A robot's moulded base cover has pairs of bosses for 3.5 mm tapping screws, one above the other, and this part ties each pair to the chassis plate. With the plate's top as datum, the bosses end in one upright plane, 30 and 110 mm up. A screw hole for M4 passes through the plate 17 mm inward of that plane; its screw comes from below and also holds the plastic skirt. When somebody strikes the cover, it gives 1 mm and then rests on the deck above, so the part must follow that much without taking a set. The robot works indoors and needs 8,000 of these a year.

The part joins an upright face to a level one, so a folded angle is enough: laser-cut from 4 mm mild steel, bent once and zinc plated.

The leg is 120 mm high and 22 mm wide, with 3.9 mm holes at 30 and 110 mm for the cover's screws. Its outer face lies on the boss ends, so the screws pull the cover straight against it.

The foot is 25 mm long. Its hole is tapped M4, so the screw from below needs no nut in a place that the cover has closed. The 4 mm of steel gives that thread one diameter of depth.

The leg bends like a cantilever 102 mm long. Pushed in by 1 mm at the upper hole, it resists with about 70 N, and the stress at the bend is 70 × 102 / 58.7 = 122 MPa, half the steel's yield. It springs back when the cover does.

CAD program (CadQuery, mm):

```python
"""Cover bracket. Its origin is the heel, on the chassis plate."""

import cadquery as cq

BASE_FOOT = 36
FOOT_HOLE = 17
FOOT_L = 25
CHASSIS_T = 4
CHASSIS_TOP = BASE_FOOT + CHASSIS_T
BRACKET_Z = (70, 150)

top = BRACKET_Z[1] - CHASSIS_TOP + 10
bend = 2 * CHASSIS_T  # outer radius of the fold; the inner one is the sheet's thickness

bracket = (
    cq.Workplane("YZ")
    .moveTo(0, top)
    .lineTo(0, bend)
    .tangentArcPoint((bend, 0), relative=False)
    .lineTo(FOOT_L, 0)
    .lineTo(FOOT_L, CHASSIS_T)
    .lineTo(bend, CHASSIS_T)
    .tangentArcPoint((CHASSIS_T, bend), relative=False)
    .lineTo(CHASSIS_T, top)
    .close()
    .extrude(11, both=True)
)

# Holes in the upright
bracket = (
    bracket.copyWorkplane(cq.Workplane("XZ"))
    .pushPoints([(0, z - CHASSIS_TOP) for z in BRACKET_Z])
    .hole(3.9)
)

# Hole in the foot
bracket = (
    bracket.copyWorkplane(cq.Workplane("XY", origin=(0, 0, CHASSIS_T)))
    .pushPoints([(0, FOOT_HOLE)])
    .hole(4)
)

result = bracket
```
